Two levers in a robot vacuum push the bumper forward and report a knock. Measured from the left lever's pivot, x forward, y left; the right side is its mirror image.

- Pivot: a fixed post, 4.4 mm in diameter.
- Bumper: a vertical rib, its rear at (8.4, 29.2), pushes straight back by up to 4 mm.
- Spring: 6 mm outside, 5.1 mm inside, lying along x at y 12. Its front end rests at x −5 and pushes forward with 1.5 N, rising to 1.9 N.
- Light barrier: beam at radius 28, at 124°, in a slot 3 mm wide. It must be clear at rest and blocked after about 2 mm of bumper travel.
- Height available at the barrier: 7 mm.
- Dusty, no lubrication, many thousands of knocks.
- 100,000 a year.

Acetal slides dry on a plastic post and resists fatigue, so the lever is one acetal injection moulding. It is 5 mm thick and symmetrical about its middle plane. Turned over, it serves the other side, and one mould makes both.

The nose is flat and 6 mm wide, so the rib can slide across it as the lever turns. The rib meets it 29.2 mm to the side of the pivot. The flag, 1.2 mm thick, follows the 28 mm radius and stops 3.5° short of the beam. That is 29.2 × sin 3.5° = 1.8 mm of travel, plus under 0.1 mm of play at the rib.

A 3.8 mm peg enters the spring and keeps it on its seat. The arms are 2.8 mm wide. The bumper's 0.8 N at 28 mm gives under 4 MPa. The bore has 0.25 mm of clearance, so dust does not jam it.

CAD program (build123d, mm):

```python
"""Bumper lever. The left lever, about its middle plane; turned over, it is the right one.

The origin is the robot's, not the pivot: the pivot stands at x 124, y 30, so take these off to get the brief's places.
"""

import math
from build123d import *

LEVER_PIVOT, LEVER_L, LEVER_NOSE_ANGLE, LEVER_NOSE_T, LEVER_NOSE_YS = (124, 30), 28, 24, 2.4, (55.5, 61.5)
PUSH_RIB_R, PUSH_RIB_T = 145.6, 1.2  # a rib in the bumper pushes each lever's flat nose straight back, so that the lever follows its own side
LEVER_H = 5
LEVER_POST_D = 4.4
BUMP_SPRING_X = 97
BUMP_SPRING_Y = 42
BUMP_SPRING_L = 22
BARRIER_ANGLE = 124
FLAG_GAP = 3.5


def polar(r, angle, centre=(0, 0)):
    return centre[0] + r * math.cos(math.radians(angle)), centre[1] + r * math.sin(math.radians(angle))


def bearing_to(a, b):
    return math.degrees(math.atan2(b[1] - a[1], b[0] - a[0]))


def outline(points, radius=0):
    """A face through corners (x, y) or (x, y, corner radius)."""
    if sum(a[0] * b[1] - b[0] * a[1] for a, b in zip(points, points[1:] + points[:1])) < 0:
        points = points[::-1]
    corners = [Vector(*p[:2]) for p in points]
    edges, ends = [], []
    for k, (here, p) in enumerate(zip(corners, points)):
        r = p[2] if len(p) > 2 else radius
        back, on = (corners[k - 1] - here).normalized(), (corners[(k + 1) % len(corners)] - here).normalized()
        half = math.radians(back.get_angle(on)) / 2
        a, b = (here + way * (r / math.tan(half)) for way in (back, on))
        ends.append((a, b, Edge.make_three_point_arc(a, here + (back + on).normalized() * (r / math.sin(half) - r), b) if r else None))
    for (_, b, arc), (a, _, _) in zip(ends, ends[1:] + ends[:1]):
        edges += ([arc] if arc else []) + ([Edge.make_line(b, a)] if (a - b).length > 1e-6 else [])
    return Face(Wire(edges))


def rect(x0, x1, y0, y1, radius=0):
    return outline([(x0, y0), (x1, y0), (x1, y1), (x0, y1)], radius)


def bar(a, b, width, round_ends=False):
    """A strip from a to b."""
    over = width / 2 * round_ends
    return Pos(*a) * Rot(0, 0, bearing_to(a, b)) * rect(-over, math.dist(a, b) + over, -width / 2, width / 2, over)


def disc(d, at=(0, 0)):
    return Pos(*at) * Face(Wire.make_circle(d / 2))


def prism(sketch, z0, z1, draft=0):
    """The sketch drawn from z0 to z1, narrowing toward z1 by the draft."""
    face = sketch.faces()[0]
    face = face if face.normal_at().Z > 0 else -face
    way = (0, 0, abs(z1 - z0))
    solid = Solid.extrude_taper(face, way, draft) if draft else Solid.extrude(face, way)
    return Pos(0, 0, z0) * (solid if z1 > z0 else solid.mirror(Plane.XY))


def cone(at, d, z0, z1, draft=0):
    """A round post of diameter d at z0; a positive draft narrows it toward z1."""
    plane = Plane((*at, z0), x_dir=(1, 0, 0), z_dir=(0, 0, 1 if z1 > z0 else -1))
    high = abs(z1 - z0)
    return Solid.make_cone(d / 2, d / 2 - high * math.tan(math.radians(draft)), high, plane) if draft else Solid.make_cylinder(d / 2, high, plane)


def turned(profile, at=(0, 0), a0=0, a1=360):
    """A profile (r, z) revolved about a vertical axis."""
    return Pos(*at) * Rot(0, 0, a0) * Solid.revolve(Plane.XZ * outline(profile), a1 - a0, Axis.Z)


def ahead(sketch, x0, x1):
    """A sketch in (y, z) drawn from x0 to x1."""
    return Solid.extrude(Pos(x0, 0, 0) * (Plane.YZ * sketch), (x1 - x0, 0, 0))


def pad(sketches, z0, z1, draft=0):
    add([prism(s, z0, z1, draft) for s in (sketches if isinstance(sketches, list) else [sketches])])


def posts(points, d, z0, z1, draft=0):
    add([cone(p, d, z0, z1, draft) for p in points])


def holes(points, d, z0, z1, draft=0):
    add([cone(p, d, z0, z1, draft) for p in points], mode=Mode.SUBTRACT)


PUSH_RIB_TIP = polar(PUSH_RIB_R, LEVER_NOSE_ANGLE)
LEVER_NOSE_X = PUSH_RIB_TIP[0] - PUSH_RIB_T / 2 - 0.1
LEVER_ELBOW = polar(LEVER_L, 100, LEVER_PIVOT)

h, seat = LEVER_H / 2, BUMP_SPRING_X + BUMP_SPRING_L
with BuildPart() as lever:
    posts([LEVER_PIVOT], LEVER_POST_D + 3.6, -h, h)
    pad([bar(LEVER_PIVOT, LEVER_ELBOW, 2.8, True), bar(LEVER_ELBOW, (LEVER_NOSE_X - LEVER_NOSE_T / 2, sum(LEVER_NOSE_YS) / 2), 2.8)], -h, h)
    pad(rect(LEVER_NOSE_X - LEVER_NOSE_T, LEVER_NOSE_X, *LEVER_NOSE_YS, 0.5), -h, h)
    add(turned([(LEVER_L - 0.6, -h), (LEVER_L + 0.6, -h), (LEVER_L + 0.6, h), (LEVER_L - 0.6, h)], LEVER_PIVOT, 100, BARRIER_ANGLE - FLAG_GAP))  # flag
    pad(rect(seat, seat + 2.4, BUMP_SPRING_Y - 3.2, BUMP_SPRING_Y + 3.2), -h, h)
    add(ahead(disc(3.8, (BUMP_SPRING_Y, 0)), seat - 4, seat + 1))  # peg in the spring
    holes([LEVER_PIVOT], LEVER_POST_D + 0.25, -h, h)

result = lever.part
```
